- Holds an epoxy bushing down on its seat outdoors, round one 630 A conductor.
- Heights are from the seat's face, in mm.
- The seat is 102 square, with four M8 threads at 82 pitch. Each bolt is tightened to 10 kN.
- The resin has a rim 82 across up to 10.5, a collar 72 across up to 23.5, and above it a neck 38 across. The rim stops on the seat and so sets the squeeze of a rubber seal; the bolts must not crush it.
- The silicone jacket starts at 30.5.
- A line pull at the bushing's tip tilts it with about 150 N·m.
- It must not heat from the conductor's alternating field.
- 9,000 pieces a year.

A closed ring round one conductor must be non-magnetic, and 9,000 a year pays for a die, so it is cast in aluminium A380.

The bolts' force must bypass the resin. Four feet, 12.5 mm high, stand on the seat round the bolts. At 17 mm across with a 9 mm hole, each has 163 mm² and bears about 61 MPa at 10 kN. The plate between them clears the resin's rim by 2 mm.

A raised hub closes over the collar with a 0.3 mm bond line above it. Tilting thus presses the collar between flange and seat instead of peeling the bond. 150 N·m over the 82 mm pitch adds about 0.9 kN to a bolt, far below its preload.

For casting, the 8 mm plate is hollowed 4 mm from below between diagonal ribs, which evens the walls. Outer sides draft by 2° and pockets by 5°. Bolt holes are cored with taper, then drilled to 9 mm.

CAD program (build123d, mm):

```python
"""Bushing flange. z = 0 is the hub's top, where the silicone jacket starts, 30.5 above the seat's face."""

from build123d import *

RESIN_R = 19
FLANGE_W, FLANGE_PITCH, FLANGE_TOP, FLANGE_T = 102, 82, -10, 8
FOOT_D, FOOT_CORE, BOND_LINE = 18, (8.4, 7.4), 0.3
RESIN_COLLAR = (36, -28, -7)  # radius, from, to
SEAT_TOP = -30.5
UP = (Align.CENTER, Align.CENTER, Align.MIN)


def outline(points, plane=Plane.XY):
    """A closed outline through (u, v) or (u, v, corner radius)."""
    with BuildSketch(plane) as sketch:
        with BuildLine():
            Polyline(*[p[:2] for p in points], close=True)
        make_face()
        for u, v, radius in (p for p in points if len(p) == 3):
            fillet(sketch.vertices().sort_by_distance((u, v, 0))[0], radius)
    return sketch.sketch


def holes(d, *places):
    """Round holes in the sketch that is open."""
    with Locations(*places):
        Circle(d / 2, mode=Mode.SUBTRACT)


FLANGE_BOLTS = GridLocations(FLANGE_PITCH, FLANGE_PITCH, 2, 2).local_locations


def flange_casting():
    r, _, high = RESIN_COLLAR
    under = FLANGE_TOP - FLANGE_T
    with BuildPart() as flange:
        with BuildSketch(Plane.XY.offset(under)):
            RectangleRounded(FLANGE_W, FLANGE_W, 10)
        extrude(amount=FLANGE_T, taper=2)
        fillet(flange.edges().group_by(Axis.Z)[-1], 1)
        revolve(outline([(0, under), (46, under), (46, FLANGE_TOP), (43, FLANGE_TOP, 1.5), (41, -3, 2), (33, -3, 1), (32, 0, 1), (0, 0)], Plane.XZ), Axis.Z)
        revolve(outline([(0, under), (r + 0.9, under), (r + 0.5, high + BOND_LINE, 0.5), (RESIN_R + 0.5, high + BOND_LINE), (RESIN_R + 0.1, 0), (0, 0)], Plane.XZ), Axis.Z, mode=Mode.SUBTRACT)
        with BuildSketch(Plane.XY.offset(under)) as pockets:  # between the ribs of the underside
            Rectangle(FLANGE_W - 8, FLANGE_W - 8)
            holes(2 * r + 9, (0, 0))
            holes(FOOT_D, *FLANGE_BOLTS)
            for turn in (45, -45):
                Rectangle(2 * FLANGE_W, 4, turn, mode=Mode.SUBTRACT)
            fillet(pockets.vertices(), 2)
        extrude(amount=FLANGE_T / 2, taper=5, mode=Mode.SUBTRACT)
        fillet(flange.edges(Select.LAST).group_by(Axis.Z)[-1], 1)
        with Locations(*FLANGE_BOLTS), Locations((0, 0, SEAT_TOP)):
            Cone(FOOT_D / 2 - 0.5, FOOT_D / 2, under - SEAT_TOP, align=UP)
            Cone(FOOT_CORE[0] / 2, FOOT_CORE[1] / 2, FLANGE_TOP - SEAT_TOP, align=UP, mode=Mode.SUBTRACT)
    return flange.part


with BuildPart() as flange:
    add(flange_casting())
    with Locations(*FLANGE_BOLTS):
        Hole(4.5)

result = flange.part
```
